Needed: the pinion on a servo motor's shaft, 50,000 a year.

- Shaft: Ø1.2 mm, knurled, 16,000 rpm free, 8.5 mN m at stall.
- It drives an aluminium wheel of 51 teeth, module 0.3, 20°, shift -0.45, at 9.0 mm centres. The wheel's teeth lie from 1.1 to 2.1 mm above the pinion's lower end.
- The motor is fitted with the pinion already on it, through a hole of Ø5 mm.
- A fixed roof is 2.5 mm above the pinion's lower end.
- Teeth must run true to the bore within 0.02 mm.
- Greased for life, with constant reversing.

Nine teeth follow from the centres: 2 x 9.0 / 0.3 = 60, less the wheel's 51. So few teeth would be badly undercut, so they are shifted by +0.45, which balances the wheel's shift. That makes the tips pointed. Taking 0.04 mm off the diameter leaves a land of about 0.08 mm and a pinion 3.53 mm across, which passes the 5 mm hole easily.

The load is only 8.5 mN m / 1.35 mm = 6.3 N, so brass does. It turns and hobs cleanly, and gives way to the shaft's knurl when pressed on. The bore is 1.15 mm for a 1.2 mm shaft, with 0.53 mm of wall left under the teeth.

At 2.2 mm it is over twice as long as the mesh needs. The extra length grips the shaft, and 0.3 mm stays free under the roof.

The part in CadQuery (millimetres):

```python
"""Motor pinion."""

import math
import cadquery as cq

MODULE = 0.3
COUNT = 9
SHIFT = 0.45
BACKLASH = 0.01
TOPPING = 0.04
ANGLE = 20
MOTOR_PINION_L = 2.2
MOTOR_PINION_BORE = 1.15


def polar(r, angle):
    return r * math.cos(math.radians(angle)), r * math.sin(math.radians(angle))


def half_tooth(r):
    """Half the angle that an involute tooth takes up at radius r."""
    pitch_r, alpha = MODULE * COUNT / 2, math.radians(ANGLE)
    thick = MODULE * (math.pi / 2 + 2 * SHIFT * math.tan(alpha)) - BACKLASH
    here = math.acos(min(pitch_r * math.cos(alpha) / r, 1))
    return math.degrees(thick / (2 * pitch_r) + math.tan(alpha) - alpha - math.tan(here) + here)


def gear_plan():
    """Involute teeth with round roots; one tooth points along +x."""
    tip_d = MODULE * (COUNT + 2 + 2 * SHIFT) - TOPPING
    root_d = MODULE * (COUNT - 2.5 + 2 * SHIFT)
    tip, root, pitch = tip_d / 2, root_d / 2, 360 / COUNT
    foot = root + 0.2 * MODULE
    start = max(foot, MODULE * COUNT / 2 * math.cos(math.radians(ANGLE)))
    flank = [(r, half_tooth(r)) for r in (start + (tip - start) * (k / 5) ** 1.5 for k in range(6))]
    foot_angle = flank[0][1]

    plan = cq.Workplane("XY").moveTo(*polar(foot, -foot_angle))
    for k in range(COUNT):
        mid = k * pitch
        rising = [polar(r, mid - a) for r, a in flank]
        falling = [polar(r, mid + a) for r, a in reversed(flank)]
        if start > foot:
            plan = plan.lineTo(*rising[0])
        plan = (
            plan.spline(rising[1:], includeCurrent=True)
            .threePointArc(polar(tip, mid), falling[0])
            .spline(falling[1:], includeCurrent=True)
        )
        if start > foot:
            plan = plan.lineTo(*polar(foot, mid + foot_angle))
        plan = plan.threePointArc(polar(root, mid + pitch / 2), polar(foot, mid + pitch - foot_angle))
    return plan.close()


result = (
    gear_plan()
    .extrude(MOTOR_PINION_L)
    .faces(">Z")
    .workplane(origin=(0, 0, 0))
    .hole(MOTOR_PINION_BORE)
)
```
